- A tenant turns this to set a boiler's water temperature.
- Datum: the shaft's axis, at the outer face of the control housing; z toward the user.
- Potentiometer shaft: 6 mm, with a flat 1.5 mm from the axis, from z = -7.5 to 0.5. It turns 280°, and its own end stops must never be reached.
- Housing: 2.5 mm thick, with a 9.6 mm hole. A slot round the hole reaches out to 8.6 mm radius over 294°.
- Behind the housing, a spring washer for a 9 mm stem holds the part in.
- Space on the panel: 40 mm across.
- A hand may force it against its stop with 1 N m.
- Kitchen: grease, wet fingers. Make 30,000 a year.

The stop decides the inside of this part. A 24° lug in the 294° slot leaves 270° of turn, so it stops 5° before either end of the potentiometer.

At 1 N m the lug carries about 160 N at 6.3 mm radius. It is joined to the stem along its root and to the disc above, about 15 mm² together, so the shear is near 11 MPa. ABS bears that and wipes clean.

The housing of the brief has only the slot, and with that the stop isn't safe for the potentiometer. The lug's 160 N also pushes the stem sideways, toward where the slot has opened the hole, so only the potentiometer's shaft holds it. If that gives by 0.55 mm, the 5° are used up. So the housing's designer is asked for a web 2 mm thick behind the slot, with a closed 9.1 mm hole to carry the stem; the spring washer then sits behind the web. The housing must have that web before this is made. The stem has at most 0.1 mm of play to each side in that hole, which takes about 1° of the 5°.

The disc is 34 mm across and runs 0.5 mm clear of the housing. A bar across it, 28 mm long and 3.5 mm high, gives wet fingers a hold. But its two ends look alike, so by the bar alone the tenant can't tell two settings 180° apart. A raised line 1.5 mm wide and 1 mm high therefore runs from the middle of the bar out to 15 mm radius on the lug's side, where it points up at mid-turn.

The stem is 9 mm thick and reaches to z = -7, through the housing, its web and the spring washer. Its draft is half a degree, so it is still 8.9 mm thick where the washer grips it behind the web; 1° would leave 8.8 mm. Its D-shaped bore goes 0.8 mm deeper than the shaft's end, so the shaft can't hold the knob off. The part is injection moulded with draft on stem, disc, bar, line and bore.

CAD program (OpenSCAD, mm):

```openscad
// Knob.

$fn = 96;

KNOB_D = 34;
SHAFT_D = 6;
SHAFT_FLAT = 1.5;
HUB_D = 9;
LUG_R = 8.2;
LUG_ANGLE = 24;  // the knob's lug stops on the housing, 5 degrees before the potentiometer's ends

eps = 0.01;

// disc and hub, each narrowing away from z = 0.5
module p() {
    rotate_extrude($fn = 192)
        polygon([
            [0, -7],
            [HUB_D / 2 - 7.5 * tan(0.5), -7],  // still 8.9 mm thick at the spring washer
            [HUB_D / 2, 0.5],
            [KNOB_D / 2, 0.5],
            [KNOB_D / 2 - 2.5 * tan(1.5), 3],
            [0, 3]
        ]);
}

// finger grip
module grip() {
    corner = 1.2;
    hull()
        for (x = [-1, 1], y = [-1, 1])
            translate([x * ((KNOB_D - 6) / 2 - corner), y * (3 / 2 - corner), 3 - eps])
                cylinder(h = 3.5 + eps, r1 = corner, r2 = corner - 3.5 * tan(2));
}

// raised line that shows the setting, from the grip out to 15 mm radius on the lug's side
module line() {
    size = [1.5, 15];
    inset = 2 * tan(2);  // both sides together, over 1 mm of height
    translate([0, 7.5, 3 - eps])
        linear_extrude(height = 1 + eps, scale = [1 - inset / size[0], 1 - inset / size[1]])
            square(size, center = true);
}

// lug: a slice of a disc, symmetric about +y
module lug() {
    translate([0, 0, -2.2])
        linear_extrude(height = 2.7 + eps)
            polygon([
                [0, 0],
                for (a = [-LUG_ANGLE / 2 : 1 : LUG_ANGLE / 2]) LUG_R * [sin(a), cos(a)]
            ]);
}

// D-shaped shaft hole
module shaft() {
    r = SHAFT_D / 2 + 0.03;
    flat = SHAFT_FLAT + 0.03;
    depth = 8.3;
    taper = 0.55;
    difference() {
        translate([0, 0, -7 - eps])
            cylinder(h = depth + eps, r1 = r, r2 = r - depth * tan(taper));
        // the flat leans in with the taper
        translate([0, flat, -7])
            rotate([taper, 0, 0])
                translate([-r - 1, 0, -1])
                    cube([2 * r + 2, r, depth + 2]);
    }
}

difference() {
    union() {
        p();
        grip();
        line();
        lug();
    }
    shaft();
}
```
